- Covers the screw in the middle of a robotic mower's wheel and keeps mud out of its socket.
- Datum: the hub's outer face, on the wheel's axis.
- Hub: a round pocket of 40 mm, 8 deep, in a rim of 44 outside. Four small noses stand into the pocket at its mouth, to a radius of 19.3, and are 1.5 high. Under each, a window 6.6 wide goes through the pocket's floor to the wheel's back, from a radius of 16.8 out to the pocket's wall.
- The screw's head ends 3 mm below the face.
- A slot in the hub's rim lets a screwdriver get under the edge.
- It brushes against hedges and walls, so it may stand out by no more than 5 mm.
- Comes off whenever the wheel does.
- 12,000 a year.

A cap that is levered off again and again wants a plastic that bends without cracking: polypropylene, moulded.

A skirt, 1.5 mm thick at the lid and 1 mm at its foot, goes 7 mm into the pocket, a millimetre short of its floor. About 1.5 mm down, a bead stands out to a radius of 19.75 and hooks 0.45 mm behind the noses. A flat upper face, square to the pull, would lock there, and levering would tear it. So that face slopes at 45°, from a radius of 19.25 at 1.55 mm down to 19.75 at 2.05 mm down, and the noses press the skirt inward as the cap is levered up. Below the bead the skirt tapers, so a push with the thumb presses it in. Only the four places at the noses have to give, which keeps the force small. The bead runs all the way round, so the cap fits at any angle; two slides in the mould release it.

The lid overlaps the hub's rim out to 44 mm. That closes the pocket's mouth against mud and gives the screwdriver an edge. It is a shallow dome, 3 mm high at the middle, that sheds twigs, and it is 2 mm thick there, well clear of the screw's head.

The skirt alone would let mud reach the screw from the wheel's back: the windows in the pocket's floor reach 1 mm inside the skirt, and the skirt's foot ends 1 mm above that floor. So the lid has a ring round the screw's head, 18 mm in bore, that goes 7.7 mm into the pocket. It tapers from 1.2 mm thick at the lid to 1 mm at its foot, to leave the mould. The 0.3 mm left under it lets the lid seat first; it holds mud back, though not water.

CAD program (build123d, mm):

```python
"""Hub cap. z runs outward along the wheel's axis; the hub's outer face lies at z = 39."""

from build123d import *

HUB_CAP_D, HUB_CAP_SEAT, CAP_NOSE = 40, 39, (0.7, 1.5)  # a nose stands so far in, and is so high


def polygon(points, radii=0):
    """A polygon with one radius at all corners, or {corner: radius}."""
    area = sum(a[0] * b[1] - a[1] * b[0] for a, b in zip(points, [*points[1:], points[0]]))
    with BuildSketch() as outline:
        Polygon(*(points if area > 0 else points[::-1]), align=None)
        if isinstance(radii, dict):
            for corner, radius in radii.items():
                fillet(outline.vertices().sort_by_distance((*points[corner], 0))[0], radius)
        elif radii:
            fillet(outline.vertices(), radii)
    return outline.sketch


def turning(points, radii=0):
    """A section of (radius, height) revolved about z."""
    with BuildPart() as body:
        with BuildSketch(Plane.XZ):
            add(polygon(points, radii))
        revolve(axis=Axis.Z)
    return body.part


r, seat, catch = HUB_CAP_D / 2 - CAP_NOSE[0] - 0.05, HUB_CAP_SEAT, HUB_CAP_SEAT - CAP_NOSE[1] - 0.05
bead = [(r - 0.4, seat - 7), (r + 0.5, catch - 1.2), (r + 0.5, catch - 0.5), (r, catch)]  # slopes at 45 degrees on top, so that the cap can be levered off
with BuildPart() as cap:
    add(turning([(r - 1.4, seat - 7), *bead, (r, seat), (r + 2.8, seat), (r + 2.7, seat + 1.8), (0, seat + 3), (0, seat + 1), (r - 1.5, seat - 0.1)]))
    add(turning([(9, seat + 1), (9.1, seat - 7.7), (10.1, seat - 7.7), (10.2, seat + 1)]))  # keeps mud from the wheel's back off the screw

result = cap.part
```
